The front bearings of our 30,000 rpm router spindle are a matched pair, 50 × 72 × 12 mm, mounted back to back with a contact angle of 25°. Their outer rings are held 24.000 mm apart by a fixed spacer. Design the spacer that goes between the inner rings and turns with the shaft.

The shaft is 50.01 mm across there, 0.01 mm over the bearings' bores. About 0.8 of that tightness reaches the raceways as growth in diameter. The light preload the pair was ground for must not rise because of it. A nut clamps the inner rings and your spacer together.

The fixed spacer round it has a bore of 55 mm from 1 to 23 mm, measured from the rear bearing's face, and 66 mm at its two ends. The pair is lubricated with oil-air. We need 300 a year.

The length of this ring sets the preload. In a back-to-back pair a longer inner spacer lowers it, and the tight seat raises it. The raceways grow by 0.8 × 0.01 = 0.008 mm in diameter. Over both bearings that equals 0.008 / tan 25° = 0.017 mm of length, so the spacer is 24.017 mm long against the outer one's 24 mm.

A correction this small is lost if the faces wear, dent or lie out of parallel. The ring is turned from bearing steel 100Cr6, hardened right through, and both faces are ground parallel.

The bore is 50.03 mm, 0.02 mm over the shaft, so the ring slides on freely and lies flat against the bearings. The outside is 54 mm, which leaves 0.5 mm to the fixed spacer and a wall of 2 mm. It has no holes or grooves, so nothing upsets its balance.

The part in build123d (millimetres):

```python
"""Inner spacer."""

from math import radians, tan
from build123d import *

FRONT_BEARING = (50, 72, 12)  # ISO 15 size 71910, fed with oil-air: dm x n is 1.83 million at 30,000 rpm
CONTACT_ANGLE, BEARING_FIT = 25, 0.01  # the inner rings stay tight at full speed
FRONT_SEAT = FRONT_BEARING[0] + BEARING_FIT
SPACER_L = 24
SPACER_OFFSET = 0.8 * BEARING_FIT / tan(radians(CONTACT_ANGLE))  # gives back what the tight seat swells the raceways, so that the preload stays light
INNER_SPACER_D, INNER_SPACER_BORE, INNER_SPACER_L = 54, FRONT_SEAT + 0.02, SPACER_L + SPACER_OFFSET


def turn(outside, bore, mode=Mode.ADD):
    if not isinstance(bore, list):
        bore = [(bore, outside[0][1]), (bore, outside[-1][1])]
    with BuildSketch() as section:
        Polygon(*[(d / 2, y) for d, y in outside + bore[::-1]], align=None)
    revolve(section.sketch, Axis.Y, mode=mode)


def groove(*grooves):
    for g in grooves:
        turn([(g.root, g.y), (g.root, g.y + g.width)], g.mouth, Mode.SUBTRACT)


def drill(*groups):
    for h in groups:
        with Locations(*[Plane(mouth, z_dir=h.out) for mouth in h.mouths]):
            for d, *_, depth in filter(None, [(h.d, h.depth), h.thread, h.seat]):
                Cylinder(d / 2, depth, align=(Align.CENTER, Align.CENTER, Align.MAX), mode=Mode.SUBTRACT)
            if h.sink:
                Cone(0, h.sink / 2, h.sink / 2, align=(Align.CENTER, Align.CENTER, Align.MAX), mode=Mode.SUBTRACT)


outside = [(INNER_SPACER_D, 0), (INNER_SPACER_D, INNER_SPACER_L)]
bore = INNER_SPACER_BORE
grooves = ()
holes = ()

with BuildPart() as piece:
    turn(outside, bore)
    groove(*grooves)
    drill(*holes)

result = piece.part
```
